A roller on the crankpin pushes this rod, which moves a piston in a hand-turned engine display. Distances run outward from the crank axis at mid-stroke; the rod slides 14 mm either way. The 19 mm roller travels ±14 mm across the rod's inner face, and needs 0.3 mm of total play between two opposed rods. Yoke plates lie above and below, 10 mm apart, held by 4 mm shoulder screws at 20 mm, one on the axis and one 13 mm to each side. A fixed guide with a 9 mm bore stands from 45 to 68 mm, and the rod's outer end must pass through it at assembly. The piston's clevis starts at 92.5 mm, with a socket 7 mm wide and 8 mm deep and a 3 mm cross pin at 96.5, square to the rod and parallel to the plates. Push and pull reach 140 N. We need 40 a year.

One end must be wide for the roller and the other must pass a 9 mm bore, so the rod is a flat heel with a stepped shank. It is sintered PA12, printed with the shank upright to come out round.

The heel starts at 9.65 mm, half of roller plus play. It is 35 mm wide, which leaves 3 mm of flat face beyond the roller's travel, and 10 mm thick to fill the gap between the plates. It ends at 27 mm, so it stops 4 mm short of the guide at full stroke. Its three bolt holes are reamed in a jig.

The shank is 8.6 mm, for 0.4 mm of sliding play. Its shoulder at 92.5 mm sets the clevis's position, and a 6.8 mm spigot, 7.5 mm long, clears the socket's floor. The cross hole leaves 16.6 mm² of spigot: 140 N gives 8.4 MPa.

CAD program (CadQuery, mm):

```python
"""Rod."""

import cadquery as cq

RUN = 0.3
SLIDE = 0.4
SEAT, LEAD = 0.2, 0.5  # play of the spigot in its socket; lead-in chamfers
ROLLER_D = 19
PLATE_X = 27
HEEL_X, HEEL_W, HEEL_T = (ROLLER_D + RUN) / 2, 35, 10
BOLT_X = 20
BOLT_YS = (-13, 0, 13)
BOLT_D = 4
ROD_D = 9
PIN_X = 107
CLEVIS_BACK = 14.5
SPIGOT_D = 7
SPIGOT_L = 8
DOWEL_D = 3
DOWEL_X = 10.5

shoulder = PIN_X - CLEVIS_BACK
rod = (
    cq.Workplane("XY", origin=(HEEL_X, 0, 0))
    .box(PLATE_X - HEEL_X, HEEL_W, HEEL_T, centered=(False, True, True))
    .faces("<X").edges().chamfer(LEAD)
    .faces(">X").workplane(origin=(0, 0, 0))
    .circle((ROD_D - SLIDE) / 2).extrude(shoulder - PLATE_X)
    .faces(">X").workplane(origin=(0, 0, 0))
    .circle((SPIGOT_D - SEAT) / 2).extrude(SPIGOT_L - 0.5)
    .faces(">X").edges().chamfer(LEAD)
)
bolts = (
    cq.Workplane("XY")
    .pushPoints([(BOLT_X, y) for y in BOLT_YS])
    .circle(BOLT_D / 2)
    .extrude(HEEL_T, both=True)
)
dowel = (
    cq.Workplane("XZ", origin=(PIN_X - DOWEL_X, 0, 0))
    .circle(DOWEL_D / 2)
    .extrude(SPIGOT_D, both=True)
)

result = rod.cut(bolts).cut(dowel)
```
